A pond raft floats on jerrycans lying under cross bars of 20 x 20 slotted profile, slot 6. Eight of these pieces reach out from the cross bars' sides to spread the load along the cans. Measured from the can's base, the cross bar's middle is at 205 mm and the can's top is flat from 36 to 338 mm. A 3 x 0.5 mm lacing tape must pass lengthwise through the piece at mid-height. A can may push up with 100 N at the tip.

Two more do other jobs. One hangs from a deck rail, 110 mm above a can, as a rest for an enclosure. One stands out from a mast and takes M5 slot nuts 20 and 48 mm from it, under a foot that ends at 55 mm. All joints use corner brackets with 20 mm legs. It lives in brackish splash, and 100 are needed a year.

Three jobs can share one piece if its length suits them all. The flat of the can allows 123 mm outward from the cross bar and 159 mm inward, the hanging place allows 110 mm, and the foot on the mast's bar needs at least 55 mm. I choose 90 mm. Two arms and the cross bar then bear on 200 mm of each can, and the hanging piece stays 20 mm clear of the can below.

The same 20 x 20 profile in 6063-T6 lines up with the cross bar's underside and takes the same nuts and brackets. Its 4.2 mm core passes the tape, so no hole is drilled. At the root, 100 N x 90 mm = 9 N m on a section modulus of 0.7 cm³ gives 13 MPa. The piece is sawn square at one stop setting. Both ends are then deburred, and a countersink takes 0.5 mm off the edge of the core, which is drawn sharp: the tight tape bends down over that edge towards the can's end, and a burr would fray it as the raft rocks.

CAD program (FreeCAD, mm):

```python
"""Short bar, drawn upright: its length runs along z, from the middle of one sawn end."""

import math
import FreeCAD as App
import Part
from FreeCAD import Vector

BAR, BAR_R, BAR_CORE = 20, 1.5, 4.2
HALF = BAR // 2
SLOT_MOUTH, SLOT_LIP, SLOT_WIDE, SLOT_DEEP, SLOT_WEB = 6.2, 1.6, 11, 6.1, 1.5
SHORT_L = 90
Z = Vector(0, 0, 1)


def slot_outline():
    """The slot on the profile's +y side."""
    under, floor, web = HALF - SLOT_LIP, HALF - SLOT_DEEP, SLOT_WEB / math.sqrt(2)
    right = [(SLOT_MOUTH / 2 + 0.6, HALF), (SLOT_MOUTH / 2, HALF - 0.6), (SLOT_MOUTH / 2, under), (SLOT_WIDE / 2, under), (SLOT_WIDE / 2, SLOT_WIDE / 2 + web), (floor - web, floor)]
    return right + [(-x, y) for x, y in right[::-1]]


length = SHORT_L

bar = Part.makeBox(BAR, BAR, length, Vector(-HALF, -HALF, 0))
bar = bar.makeFillet(BAR_R, [e for e in bar.Edges if e.BoundBox.ZLength > length / 2])

points = [Vector(x, y, 0) for x, y in slot_outline()]
slot = Part.Face(Part.makePolygon(points + points[:1])).extrude(Z * length)
slots = [slot.rotated(Vector(0, 0, 0), Z, 90 * i) for i in range(4)]
core = Part.makeCylinder(BAR_CORE / 2, length)

result = bar.cut([core] + slots).removeSplitter()
Part.show(result)
```
